A small chain drive comes up through a motor shelf, and fingers must be kept out of it. Two side sheets close the hood, 22 mm either side of the chain's plane. You design what joins them over the top and down both ends, to the shelf.

The shelf's opening is 110 mm long in the chain's direction. The upper sprocket's axis is directly above its middle, 90 mm over the shelf, and the chain reaches 35 mm from that axis. A wall stands 91 mm in front of the axis. The side sheets will follow your outline, and one of them carries the screws.

It bears no load but a knock. The chain throws a little oil. 40 a year.

A single strip bent into an upside-down U covers the top and both ends without a seam. It is 44 mm wide, to fill the space between the side sheets, and gets welded to them.

The chain's highest point is 125 mm above the shelf. I make the band 134 mm high, which leaves about 8 mm under its 1.5 mm top. At 160 mm long it stands 25 mm beyond the opening at each end, so the feet rest on solid shelf, and 11 mm remain to the wall.

With no load to carry, 1.5 mm S235 is stiff enough and still easy to weld. Two right-angle bends with a small inside radius are all the press brake has to do. It needs no holes, as the side sheet holds the screws.

CAD program (build123d, mm):

```python
"""Hood band, drawn upside down: the outer face of its top lies on z = 0, centred on the origin, and its feet, which stand on the shelf, are at z = 134. X runs along the shelf's opening."""

from math import dist
from build123d import *

SIDES = (-1, 1)  # the ends at -x and +x
COVER_T = 1.5
HOOD_W = 160
HOOD_H = 134
HOOD_L = 44


def outline(*points):
    with BuildSketch() as sketch:
        with BuildLine():
            Polyline(*points, close=True)
        make_face()
    return sketch.sketch


def corners_at(sketch, *points):
    return [v for v in sketch.vertices() if any(dist((v.X, v.Y), p) < 0.01 for p in points)]


def bent_section(width, t, r, legs):
    """Folded sheet in the XZ plane: a base on z = 0, with a leg of the given height (0 for none) at each edge."""
    edges = [[(s * width / 2, 0)] + ([(s * width / 2, h), (s * (width / 2 - t), h), (s * (width / 2 - t), t)] if h else [(s * width / 2, t)]) for s, h in zip(SIDES, legs)]
    with BuildSketch() as section:
        add(outline(*edges[1], *edges[0][::-1]))
        fillet(corners_at(section, *[e[0] for e in edges if len(e) > 2]), r + t)
        fillet(corners_at(section, *[e[3] for e in edges if len(e) > 2]), r)
    return Plane.XZ * section.sketch


with BuildPart() as band:
    extrude(bent_section(HOOD_W, COVER_T, COVER_T, (HOOD_H, HOOD_H)), HOOD_L / 2, both=True)

result = band.part
```
